Inside a servo motor's encoder, at up to 90 °C, one piece must hold a lamp and a circuit board true to each other on both sides of a spinning glass disc, 20,000 a year. Heights count from the floor of the 48 mm recess it stands in, which has M3 threads at 18.5 mm radius, 205° and 335°: a shaft passes through, 10 mm thick up to 0.7 mm and 9 mm above, the 33 mm disc turns at 15 to 16 mm on a 19 mm hub reaching down to 13.5 mm, both 0.6 mm lower until the hub is set, and the 45 mm board, cut flat 16 mm from the axis at 90°, lies at 17.7 mm with 2.8 mm holes at 19.6 mm radius, 30°, 150° and 245°. The lamp, 6 mm high, 4.7 mm across with a 5.4 mm foot, shines up at 13.5 mm radius, 270°, and its two wires rise outside it to the board; a feeler must reach over the disc afterwards, and loose lead cores pass 20 mm from the axis at 90°.

Lamp and board must keep their places when warm, so both hang on one moulding in PPS with 40% glass, which is stiff and stable at 90 °C.

The 2 mm base is 47.8 mm across and centres in the recess with 0.1 mm a side. The lamp's tower seats its foot at 8 mm, so its top is at 14 mm, 1 mm under the disc, or 0.4 mm until the hub is set. The tower itself ends at 12 mm, below the hub, and a slot lets the wires out.

Three posts carry the board at 17.7 mm, with 1.9 mm holes for 2.2 mm tapping screws. They are cored from both ends to keep the walls even. A low rim leaves the board 0.3 mm a side to set its sensor over the track.

The wall is closed on the lead's side, flat at 17.5 to 19.5 mm, to keep the cores off the disc. Opposite, a 7 mm window lets in the feeler. The mould parts at the top of the base.

The model, in CadQuery:

```python
"""Optics frame. Base, closed wall and posts for the board, and the tower in which the LED stands under the disc.

The part stands on the recess's floor at z = 0. Names that end in _Z count from the motor's mounting face, 92.5 mm before that floor."""

import math
import cadquery as cq

LEAD_IN = 0.4  # chamfer on the base's lower edge
FRAME_Z = 11.5
FRAME_L = 72
M3_CLEAR = 3.4
DECK = 9  # floor of the encoder's recess, from REAR_Z
DECK_D = 48
BOSS_R = 18.5
OPTICS_ANGLES = (205, 335)
DISC_T = 1
DISC_Z = 107.5
TRACK_R = 13.5
OPTIC_GAP = 0.2  # set on a feeler; the preload holds the disc at its nearest, so end play can only open it
MASK = (4, 4, 0.6)
SENSOR = (5, 5, 0.9)
OPTICS_BASE, OPTICS_WALL, OPTICS_HOLE = 2, 2, 11
GUARD = 17.5  # from the axis to the flat wall between the disc and the lead's cores
WINDOW_AT, WINDOW_W = 7.5, 7  # for the feeler, on the side away from the lead
OPTICS_RIM = 1.2
OPTICS_PLAY = 0.1  # a side, in the recess
BOARD_PLAY = 0.3  # a side, in the rim and on the screws, to set the sensor over the track
OPTICS_FLAT = 23  # from the axis to the gate's flat
POST_D, POST_R, POST_HOLE, POST_DEPTH = 4.6, 19.6, 1.9, 6
POST_ANGLES = (30, 150, 245)
TOWER_D, TOWER_H, LED_SEAT = 8.5, 12, 8
LED_D = 4.7
LED_FLANGE = 5.4
LED_PITCH = 2.54
ENCODER_BOARD_D = 45
REAR_Z = FRAME_Z + FRAME_L
OPTICS_Z = REAR_Z + DECK
MASK_Z = DISC_Z + DISC_T + OPTIC_GAP
ENCODER_BOARD_Z = MASK_Z + MASK[2] + SENSOR[2]


def polar(r, degrees):
    return r * math.cos(math.radians(degrees)), r * math.sin(math.radians(degrees))


def around(r, angles):
    return [polar(r, a) for a in angles]


def lean(depth, degrees):
    return depth * math.tan(math.radians(degrees))


def half_section(*points):
    """A closed profile of (radius, z) points, revolved about the axis."""
    return cq.Workplane("XZ").polyline(points).close().revolve(360, (0, 0, 0), (0, 1, 0))


def cones(points, z, r1, r2, height):
    """Upright cones at the points, from radius r1 at z to r2 at the top."""
    cone = cq.Solid.makeCone(r1, r2, height)
    return cq.Workplane("XY", origin=(0, 0, z)).pushPoints(points).eachpoint(lambda loc: cone.moved(loc), True)


r, high, rim = DECK_D / 2 - OPTICS_PLAY, ENCODER_BOARD_Z - OPTICS_Z, ENCODER_BOARD_D / 2 + BOARD_PLAY
slope, inner, top = lean(high, 0.6), DECK_D / 2 - OPTICS_WALL - 0.3, high + OPTICS_RIM


def up_to(y, degrees=0):
    """All that lies before a flat, which is at y on the base's top and leans outward by the angle."""
    low, far = -OPTICS_BASE, 2 * high
    return (
        cq.Workplane("YZ")
        .polyline([
            (-DECK_D, low),
            (y + lean(low - OPTICS_BASE, degrees), low),
            (y + lean(far - OPTICS_BASE, degrees), far),
            (-DECK_D, far),
        ])
        .close()
        .extrude(DECK_D, both=True)
    )


# the disc's room, flat toward the lead
room = half_section(
    (0, OPTICS_BASE), (inner, OPTICS_BASE), (inner + slope, high), (rim, high), (rim + 0.05, top), (0, top)
).intersect(up_to(GUARD, 0.6))

# window
window = (
    cq.Workplane("XY", origin=(0, 0, DISC_Z - OPTICS_Z - 1))
    .center(WINDOW_AT, -inner)
    .rect(WINDOW_W, 10)
    .extrude(high, taper=-1)
)

base = half_section(
    (OPTICS_HOLE / 2, 0), (r - LEAD_IN, 0), (r, LEAD_IN), (r, OPTICS_BASE), (OPTICS_HOLE / 2 + 0.05, OPTICS_BASE)
).intersect(up_to(OPTICS_FLAT))

frame = (
    half_section((0, OPTICS_BASE), (r, OPTICS_BASE), (r - slope, top), (0, top))
    .cut(room)
    .intersect(up_to(GUARD + OPTICS_WALL, -0.6))
    .cut(window)
    .union(base)
)

# posts, cored from both ends
posts = around(POST_R, POST_ANGLES)
frame = (
    frame.union(cones(posts, OPTICS_BASE, POST_D / 2 + slope, POST_D / 2, high - OPTICS_BASE))
    .cut(cones(posts, 0, POST_HOLE / 2 + 0.6, POST_HOLE / 2 + 0.4, high - POST_DEPTH))
    .cut(cones(posts, high - POST_DEPTH, POST_HOLE / 2 - 0.06, POST_HOLE / 2, POST_DEPTH))
)

tower = [(0, -TRACK_R)]
frame = (
    frame.union(cones(tower, OPTICS_BASE, TOWER_D / 2 + 0.15, TOWER_D / 2, TOWER_H - OPTICS_BASE))
    .cut(cones(tower, OPTICS_BASE, LED_D / 2 - 0.2, LED_D / 2 - 0.1, LED_SEAT - OPTICS_BASE))
    .cut(cones(tower, LED_SEAT, LED_FLANGE / 2 + 0.04, LED_FLANGE / 2 + 0.1, TOWER_H - LED_SEAT))
)

# slot for the LED's wires
slot_l = TOWER_D / 2 + 0.5
slot = (
    cq.Workplane("XY", origin=(0, 0, OPTICS_BASE))
    .center(0, -TRACK_R - 0.5 - slot_l / 2)
    .rect(LED_PITCH + 1.1, slot_l)
    .extrude(TOWER_H, taper=-1)
)
screws = cq.Workplane("XY").pushPoints(around(BOSS_R, OPTICS_ANGLES)).circle(M3_CLEAR / 2).extrude(OPTICS_BASE)

result = frame.cut(slot).cut(screws)
```
